Between the mounting plate of a sack gripper and the frame below it, valve and hoses need an open space 110 mm high. Four posts bridge it, at x ±160 and y ±90 mm from the tool's axis; the part wanted is one of them. M10 screws come from above through a 15 mm plate and from below through a stack of 75 mm. Together the four carry 1,000 N downward and, in a hard turn, 1,000 N sideways acting 300 mm below their lower ends. The gripper is part of the robot's payload, so mass counts. With 60 grippers a year, 240 posts are needed.

A plain 25 mm round bar of 6061-T6, sawn to 110 mm, does this job. It weighs about 0.14 kg, needs no turning on its outside and stays bare.

Sideways load bends each post with 250 N × 55 mm = 13.8 N m, or 9 MPa at the threaded end. The overturning moment and the downward load add about 1.4 kN of pull in the worst post when the sideways load comes obliquely, another 3 MPa. A thinner bar would also hold, but 25 mm leaves 7.5 mm of wall round an M10 thread and a broad face against the plates.

Both ends are tapped M10 on the axis. The upper thread is 20 mm deep. The lower one is 29 mm, because the long screw from below is a standard 100 mm and reaches 25 mm into the post.

The model, in CadQuery:

```python
"""Gripper post, upright on its own axis, with z = 0 at its lower end."""

import math
import cadquery as cq

POST = 25
POST_H = 110
PITCH = {10: 1.5}


def bore_cutter(tap, thread):
    pitch = PITCH[tap]
    d = round(tap - pitch + 0.001, 1)
    depth = thread + 3 * pitch
    r, tip = d / 2, d / 2 / math.tan(math.radians(59))
    return (
        cq.Workplane("XZ")
        .polyline([
            (0, 0.5),
            (tap / 2, 0.5),
            (tap / 2, -thread),
            (r, -thread),
            (r, -depth),
            (0, -depth - tip),
        ])
        .close()
        .revolve(360, (0, 0, 0), (0, 1, 0))
    )


def make_gripper_post():
    return (
        cq.Workplane("XY")
        .circle(POST / 2)
        .extrude(POST_H)
        .cut(bore_cutter(10, 20).translate((0, 0, POST_H)))
        .cut(bore_cutter(10, 29).rotate((0, 0, 0), (1, 0, 0), 180))
    )


result = make_gripper_post()
```
